Needed: 80 drive sprockets a year for the rubber tracks of a fire robot.

- The track has steel cores at 86 mm pitch, and its cords lie 15.3 mm outside its inner face. The pockets between the cores are about 36 mm wide across the track.
- The sprocket sits on a gearbox drum of 230 mm diameter, against a flange with ten M12 threads, 20 mm deep, on a 260 mm circle.
- The drive gives 2,200 N m steadily, 3,300 N m at peak, and turns at up to 103 rpm.
- The robot must reach 7 km/h, and each track must pull at least 9 kN at the steady torque.
- It runs in grit, mud and water, and is replaced when worn.

Speed and pull set the number of teeth. At 103 rpm, 7 km/h needs at least 14, and 9 kN from 2,200 N m allows at most 17. Fifteen teeth give 8 km/h and 10.7 kN. Their pitch radius is 15 × 86 / 2π = 205.3 mm, so the track's inner face rides at 190 mm.

The teeth stand 24 mm above that face and so reach past the cord line. Their tips are about 19 mm wide with rounded corners, and the gaps have rounded floors. At peak, 16 kN on a single tooth bends its root with only about 25 MPa. Wear is what ends its life, hence plate of 450 HB.

Plasma cuts the outline from 31.75 mm plate, which leaves about 2 mm a side in the pockets. The bore has to centre on the drum, so it is milled to 230.2 mm. Ten 13.5 mm holes take the bolts, which carry 2.5 kN each at peak.

CAD program (FreeCAD, mm):

```python
"""Sprocket."""

import FreeCAD as App
import Part
from FreeCAD import Vector
from math import cos, radians, sin, tan

T32 = 31.75
CLEAR = {4: 4.5, 6: 6.6, 8: 9, 10: 11, 12: 13.5, 16: 17.5, 20: 22}  # clearance holes
SPROCKET_R = 190
SPROCKET_TEETH = 15
TOOTH_H = 24
DRUM_D = 230
SPROCKET_PCD = 260
SPROCKET_BOLTS = 10


def polar(r, angle):
    return r * cos(radians(angle)), r * sin(radians(angle))


def circle_of(pcd, count, start=0.5):
    """Bolt places; with start 0.5 they straddle the x axis."""
    return [polar(pcd / 2, 360 * (i + start) / count) for i in range(count)]


def outline(corners, z):
    """Face of a polygon at height z; the third number rounds that corner."""
    points = [Vector(u, v, z) for u, v, r in corners]
    arcs = []
    for i, (u, v, r) in enumerate(corners):
        point = points[i]
        back = (points[i - 1] - point).normalize()
        ahead = (points[(i + 1) % len(points)] - point).normalize()
        half = back.getAngle(ahead) / 2
        inward = (back + ahead).normalize()
        reach = r / tan(half)
        arcs.append((point + back * reach, point + inward * (r / sin(half) - r), point + ahead * reach))
    edges = []
    for i, (start, middle, end) in enumerate(arcs):
        edges.append(Part.Arc(start, middle, end).toShape())
        edges.append(Part.LineSegment(end, arcs[(i + 1) % len(arcs)][0]).toShape())
    return Part.Face(Part.Wire(edges))


def holes(places, d):
    return [Part.makeCylinder(d / 2, T32 + 2, Vector(x, y, -T32 / 2 - 1)) for x, y in places]


SPROCKET_PILOT = DRUM_D + 0.2

tooth = [(SPROCKET_R - 4, -7.5, 14), (SPROCKET_R + TOOTH_H, -2.6, 4), (SPROCKET_R + TOOTH_H, 2.6, 4), (SPROCKET_R - 4, 7.5, 14)]
corners = [(*polar(r, angle + 360 * i / SPROCKET_TEETH), blend) for i in range(SPROCKET_TEETH) for r, angle, blend in tooth]
sprocket = outline(corners, -T32 / 2).extrude(Vector(0, 0, T32))
sprocket = sprocket.cut(holes([(0, 0)], SPROCKET_PILOT) + holes(circle_of(SPROCKET_PCD, SPROCKET_BOLTS), CLEAR[12]))

result = sprocket
Part.show(result)
```
